- Turns freely at up to 3,900 rpm on a fixed, hardened 2 mm pin, in grease.
- Datum: its lower end, z = 0. Axial room from z -0.05 to 3.15.
- A brass wheel 1 mm thick must be fixed to its lower end, passing on 0.04 N m.
- Drives a brass wheel on an axis 9 mm away: 47 teeth, module 0.3, 20°, profile shift -0.3, face from z 1.5 to 3.1. Ratio 3.6:1.
- Tooth load 19 N at stall.
- One per servo, 20,000 servos a year.

At 9 mm centres and module 0.3 the pair has 60 teeth, which leaves 13 here. A shift of +0.3 keeps so few teeth free of undercut. The root is then 3.33 mm across, with 0.65 mm of steel over the 2.03 mm bore.

At stall a tooth sees roughly 19 / (1.6 x 0.3 x 0.3) = 130 MPa. That is modest, but each tooth here works 3.6 times as often as one on the wheel, and the bore runs on a hard pin. Case-hardened 16MnCr5 resists the wear.

The blank is turned first, with its lower 1 mm reduced to 4.0 mm. One hobbing pass then cuts the full length. The reduced end becomes a set of stub teeth that key the wheel, and the shoulder above them seats it. The length is 3.1 mm, so the gear turns freely in its room.

CAD program (build123d, mm):

```python
"""First pinion."""

import math
from build123d import *

STAGES = {
    1: (0.3, 10, 50, 0.4, 0.03),
    2: (0.3, 13, 47, 0.3, 0.03),
    3: (0.3, 14, 46, 0.3, 0.03),
    4: (0.5, 10, 32, 0.4, 0.03),
}
PRESSURE_ANGLE, ROOT_ROUND = 20, 0.35  # the root's round is so many modules high
PINION_BORE = {1: 2.03, 2: 2.03, 3: 2.02}  # before the wheels are pressed on, which closes them a little; the slow pinion runs closest
PINION_L = {1: 3.1, 2: 4.9, 3: 7}
SPACER_D, SPACER_L = 3, 0.5  # a boss under pinion 3 keeps its teeth clear of wheel 2
STUB_D = {1: 4, 2: 4.3, 3: 5.3}  # each pinion's end is turned down to stub teeth that key it in its wheel
STUB_L = {1: 1, 2: 2, 3: 2.4}


def polar(r, degrees):
    return r * math.cos(math.radians(degrees)), r * math.sin(math.radians(degrees))


def turned(points, x=0, y=0, z=0):
    """A solid of revolution about the upright axis through x, y, from (radius, height) corners."""
    with BuildPart() as body:
        with BuildSketch(Plane.XZ):
            Polygon(*points, align=None)
        revolve(axis=Axis.Z)
    return body.part.moved(Location((x, y, z)))


def pinion_of(stage):
    """Module, teeth, shift and backlash."""
    module, teeth, _, shift, _ = STAGES[stage]
    return module, teeth, shift, 0


def tip_d(gear):
    module, teeth, shift, _ = gear
    return module * (teeth + 2 + 2 * shift)


def root_d(gear):
    return tip_d(gear) - 4.5 * gear[0]


def toothed(gear, outer_d=None, inner_d=None):
    """An involute outline with one tooth on +x, between two diameters."""
    module, teeth, shift, backlash = gear
    pitch_r, angle = module * teeth / 2, math.radians(PRESSURE_ANGLE)
    base_r, outer, inner = pitch_r * math.cos(angle), (outer_d or tip_d(gear)) / 2, (inner_d or root_d(gear)) / 2

    def half(r):
        roll = math.acos(min(base_r / r, 1))
        thick = module * (math.pi / 2 + 2 * shift * math.tan(angle)) - backlash
        return math.degrees(thick / 2 / pitch_r + math.tan(angle) - angle - math.tan(roll) + roll)

    foot = inner if inner_d else inner + ROOT_ROUND * module
    radii = [foot + (outer - foot) * k / 4 for k in range(5)]
    with BuildSketch() as profile:
        with BuildLine():
            for k in range(teeth):
                at, pitch = k * 360 / teeth, 360 / teeth
                Spline(*[polar(r, at - half(r)) for r in radii])
                ThreePointArc(polar(outer, at - half(outer)), polar(outer, at), polar(outer, at + half(outer)))
                Spline(*[polar(r, at + half(r)) for r in reversed(radii)])
                ThreePointArc(polar(foot, at + half(foot)), polar(inner, at + pitch / 2), polar(foot, at + pitch - half(foot)))
        make_face()
    return profile.sketch


def pinion_blank(n):
    """The turned outline of pinion n, from its stub end: (radius, distance) corners."""
    stub, tip, edge = STUB_D[n] / 2, tip_d(pinion_of(n + 1)) / 2, 0.1
    corners, end = [(stub - edge, 0), (stub, 2 * edge), (stub, STUB_L[n]), (tip, STUB_L[n])], PINION_L[n]
    return corners + ([(tip, end - SPACER_L), (SPACER_D / 2, end - SPACER_L), (SPACER_D / 2, end)] if n == 3 else [(tip, end)])


n = 1
stub_on_top = False

corners = [(0, 0), *pinion_blank(n), (0, PINION_L[n])]
with BuildPart() as pinion:
    extrude(toothed(pinion_of(n + 1), tip_d(pinion_of(n + 1)) + 0.02), amount=PINION_L[n])
    add(turned([(r, PINION_L[n] - z if stub_on_top else z) for r, z in corners]), mode=Mode.INTERSECT)
    Hole(PINION_BORE[n] / 2)

result = pinion.part
```
